Job: the soft sealing cone of a ten-port gas valve. It turns 36° back and forth and joins neighbouring ports in pairs.

Datum is the port plane, z = 0.
- Seat: ground steel cone, 10° half angle, Ø9 at z = 0, narrowing towards +z.
- Ports: ten holes of 0.8 mm, at 0°, 36° and so on. In the first position 0° joins 36°, 72° joins 108°, and so on round; in the second, the other pairs. The seal may lag by 1°.
- Steel core: five lobes of radius 0.9 on a 2.3 mm radius, at −18° and every 72°, blended by 1.25 mm flutes; it is 0.06 mm oversize on the diameter. A head at z = −1.8 and a clip at z = +1.8 hold the seal.

Springs push it in with 106 N; the gas is helium at 28 bar and lifts it with 25 N. No lubricant is allowed. We use 2,000 a year.

Running dry against steel calls for PTFE, in the bearing grade with carbon. The cone is turned on a stub of rod, splined and grooved there, then parted off, so the soft piece is held only once.

It fills the 3.6 mm between head and clip and tapers from Ø9.63 to Ø8.37. The net 81 N becomes 466 N on the cone. The grooves leave 88 of its 103 mm² to bear, which makes 5.3 MPa against 2.8 MPa of gas.

Five grooves, centred at 18° and every 72°, each join two ports. Port centres lie 1.39 mm either side of a groove's middle. With half a port and 1° of lag the groove must reach 1.87 mm; it reaches 1.9 mm. It is 0.8 mm wide, like the ports, and 1 mm deep in the middle.

The core's lobes fall under the lands between the grooves. That leaves 1.2 mm of PTFE under each groove's middle and about 0.7 mm at the nearest lobe. All five ways of fitting it are right.

The model, in build123d:

```python
"""Rotor seal."""

from math import cos, radians, sin, sqrt, tan
from build123d import *

PORTS = 10
STROKE = 360 / PORTS
SEAT_D = 9
SEAT_ANGLE = 10
SEAL_HALF, GROOVE_W, GROOVE_DEEP = 1.8, 0.8, 1
GROOVE_L = 3  # between the centres of its round ends, which covers both ports while the seal lags by 1 degree
GROOVE_ANGLES = [(k + 0.5) * STROKE for k in range(0, PORTS, 2)]
LOBES = len(GROOVE_ANGLES)  # a lobe of the core lies under each land, so the seal is right whichever way it goes on
LOBE_CIRCLE, LOBE_R, FLUTE_R = 2.3, 0.9, 1.25
CUT = Mode.SUBTRACT


def polar(r, angle):
    return r * cos(radians(angle)), r * sin(radians(angle))


def ring_of(r, count, start=0):
    return [polar(r, start + k * 360 / count) for k in range(count)]


def seat_d(z):
    """Diameter of the valve's cone."""
    return SEAT_D - 2 * z * tan(radians(SEAT_ANGLE))


def lobe_arcs(grown):
    """The rotor's spline, anticlockwise, grown outward by so much: (start, end, radius) of each lobe, and of each flute with a negative radius."""
    pitch, apart = 360 / LOBES, LOBE_R + FLUTE_R
    along, across = polar(LOBE_CIRCLE, pitch / 2)
    lobes = ring_of(LOBE_CIRCLE, LOBES, (STROKE - pitch) / 2)
    flutes = ring_of(along + sqrt(apart ** 2 - across ** 2), LOBES, STROKE / 2)
    corners = [tuple(a + (b - a) * (LOBE_R + grown) / apart for a, b in zip(lobes[k], flutes[k + side])) for k in range(LOBES) for side in (-1, 0)]
    return [(start, end, (LOBE_R + grown, grown - FLUTE_R)[k % 2]) for k, (start, end) in enumerate(zip(corners, corners[1:] + corners))]


def lobed(grown, z):
    with BuildSketch(Plane.XY.offset(z)) as sketch:
        with BuildLine():
            for start, end, radius in lobe_arcs(grown):
                RadiusArc(start, end, -radius)
        make_face()
    return sketch.sketch


spline = lobed(0, -SEAL_HALF)
with BuildPart() as seal:
    Cone(seat_d(-SEAL_HALF) / 2, seat_d(SEAL_HALF) / 2, 2 * SEAL_HALF, rotation=(0, 0, -STROKE / 2))
    extrude(spline, 2 * SEAL_HALF, dir=(0, 0, 1), mode=CUT)
    for angle in GROOVE_ANGLES:  # each groove joins two ports
        with BuildSketch(Plane((*polar(SEAT_D / 2 - GROOVE_DEEP, angle), 0), x_dir=(*polar(1, angle + 90), 0), z_dir=(*polar(1, angle), 0))):
            SlotCenterToCenter(GROOVE_L, GROOVE_W)
        extrude(amount=2 * GROOVE_DEEP, mode=CUT)

result = seal.part
```
